Beneath a mains converter board, cut leads point down toward the earthed aluminium floor of its channel, and this piece is a second barrier between them. The floor is 56 mm wide and 150 mm long between end caps; ledges along both walls start 2 mm above it and reach 1.8 mm inward, and the lead ends stop 2.5 mm above it. It is put in from above before the board, must stay in place while silicone is poured over it, and sees about 90 °C in 3,000 units a year.

Polyester film insulates well and stays thin. At 0.5 mm it leaves 2 mm under the lead ends for the silicone to flow.

The width is 50 mm. The ledges leave 52.4 mm between them, so the film drops straight in with 1.2 mm to spare on each side and need not be curled under. Its length of 149.4 mm stops 0.3 mm short of each end cap.

An adhesive back holds it down during the pour. It is cut on a steel-rule die, with 2 mm corners that are less likely to lift than square ones.

The part in FreeCAD (millimetres):

```python
"""Liner."""

import FreeCAD as App
import Part
from FreeCAD import Vector

CASE_L = 150
LINER_T = 0.5
LINER_W = 50
BOARD_L = CASE_L - 0.6

liner = Part.makeBox(BOARD_L, LINER_W, LINER_T, Vector(-BOARD_L / 2, -LINER_W / 2, 0))
upright = [
    e for e in liner.Edges
    if abs(e.Vertexes[0].Z - e.Vertexes[-1].Z) > LINER_T / 2
]
result = liner.makeFillet(2, upright)

Part.show(result)
```
